- Passes the force of a disc-spring column up into the frame of a crane drive, and guides the rod in its middle.
- Datum: underside of the frame's shelf, which is 7 mm thick and has a 22 mm hole.
- Rod: 14.9 mm in diameter, and 14 mm where the guide tube surrounds it; it slides up and down. From its lowest place, where the springs are 35.2 mm long, it must be free to rise 12.5 mm.
- Below the sleeve: a seat ring with a 25 mm recess, which puts 3 mm between the sleeve's end and the springs. The springs are 36 mm long when free and 20 when flat; they must be stopped before they are flat.
- A hard guide tube, 18 mm outside, stands 42 mm up from the springs' lower end, through springs and ring.
- The frame's side walls end 39 mm down beside the rod. Springs and nut should be reachable below them.
- Force: 1,400 N upward in use, and 1,800 N with the rod at the top of its travel.
- Dust, -15 to +40 °C.
- Fitters have a bench press. Yearly: 1,500.

All faces are round and share one axis, so the sleeve is turned. S235 is enough: its thinnest wall sees at most 1,800 N / 209 mm² = 9 MPa, and the shoulder under the shelf 16 MPa.

A spigot of 22.05 mm is pressed into the shelf's hole. It is 6 mm long and stays below the shelf's top. The force goes through the shoulder, so it only pushes the sleeve further home.

The body is 41 mm long. That brings the springs out below the side walls, where they can be greased and the nut turned. Its outside, 25.05 mm, holds the seat ring by a full press fit, 0.05 mm tight.

The bore guides the rod at 15.5 mm. Its last 16.3 mm are opened to 19 mm for the guide tube, and the step there is the stop. The tube meets it when the springs are 42 - 3 - 16.3 = 22.7 mm long, at 83 % of their travel, so they are never pressed flat.

CAD program (build123d, mm):

```python
"""Spring sleeve. Pressed into the frame's shelf, it guides the rod; the step in its bore stops the guide tube at 83 % of the discs' travel.
z counts downward from the shelf's underside"""

import math
from build123d import *

SHRINK = 0.05
EDGE = 0.5  # the usual chamfer
PIN_X = 119
PIN_Z = 45.5
TROLLEY_DROP, TROLLEY_SWING = 2, 3  # degrees: the rod hangs from an arm 2 * PIN_X long, which starts so far below level and swings up so far
ROD_D = 15
ROD_PLAY = 0.5
SPRING_SLEEVE_D = 25
SPRING_SLEEVE_L = 41
SEAT_T = 3
SLEEVE_SPIGOT_D = 22
SLEEVE_SPIGOT_L = 6
GUIDE_D, GUIDE_L = 18, 42  # the guide tube, on which the discs slide
DISC_FITTED = 2.2
DISCS = 16


def polar(r, degrees):
    return r * math.cos(math.radians(degrees)), r * math.sin(math.radians(degrees))


ROD_Z = PIN_Z + polar(2 * PIN_X, -TROLLEY_DROP)[1]
ROD_LIFT = PIN_Z + polar(2 * PIN_X, TROLLEY_SWING - TROLLEY_DROP)[1] - ROD_Z
GUIDE_ROOM = round(GUIDE_L - DISCS * DISC_FITTED - SEAT_T + ROD_LIFT, 1)


def outline(*corners, on=Plane.XY, grown=0):
    """A sketch through corners (u, v) or (u, v, radius)."""
    points = [c[:2] for c in corners]
    clockwise = sum(a[0] * b[1] - a[1] * b[0] for a, b in zip(points, points[1:] + points[:1])) < 0
    with BuildSketch(on) as sketch:
        Polygon(*(points[::-1] if clockwise else points), align=None)
        for u, v, radius in (c for c in corners if len(c) == 3):
            fillet(sketch.vertices().sort_by_distance((u, v, 0))[0], radius)
        if grown:
            offset(amount=grown, kind=Kind.INTERSECTION)
    return sketch.sketch


def half_section(*corners):
    """The half section (r, z) of a round piece."""
    return outline(*corners, on=Plane.XZ)


def spans(start, *steps):
    """A shaft from z = start, by steps (diameter, end) or, for a cone, (diameter, end, diameter there), as the two corners (r, z) of each step."""
    return [((d / 2, z), ((cone or [d])[0] / 2, end)) for z, (d, end, *cone) in zip((start, *(step[1] for step in steps)), steps)]


def stepped(start, *steps, lead=EDGE):
    """The half section of a solid shaft, chamfered at both ends; a negative lead flares the ends of a bore."""
    (first, _), *corners, (last, end) = dict.fromkeys(corner for span in spans(start, *steps) for corner in span)
    return half_section((0, start), (first - lead, start), (first, start + abs(lead)), *corners, (last, end - abs(lead)), (last - lead, end), (0, end))


with BuildPart() as sleeve:
    revolve(stepped(-SLEEVE_SPIGOT_L, (SLEEVE_SPIGOT_D + SHRINK, 0), (SPRING_SLEEVE_D + SHRINK, SPRING_SLEEVE_L)), Axis.Z)
    revolve(stepped(-SLEEVE_SPIGOT_L, (ROD_D + ROD_PLAY, SPRING_SLEEVE_L - GUIDE_ROOM), (GUIDE_D + 2 * ROD_PLAY, SPRING_SLEEVE_L), lead=-EDGE), Axis.Z, mode=Mode.SUBTRACT)

result = sleeve.part
```
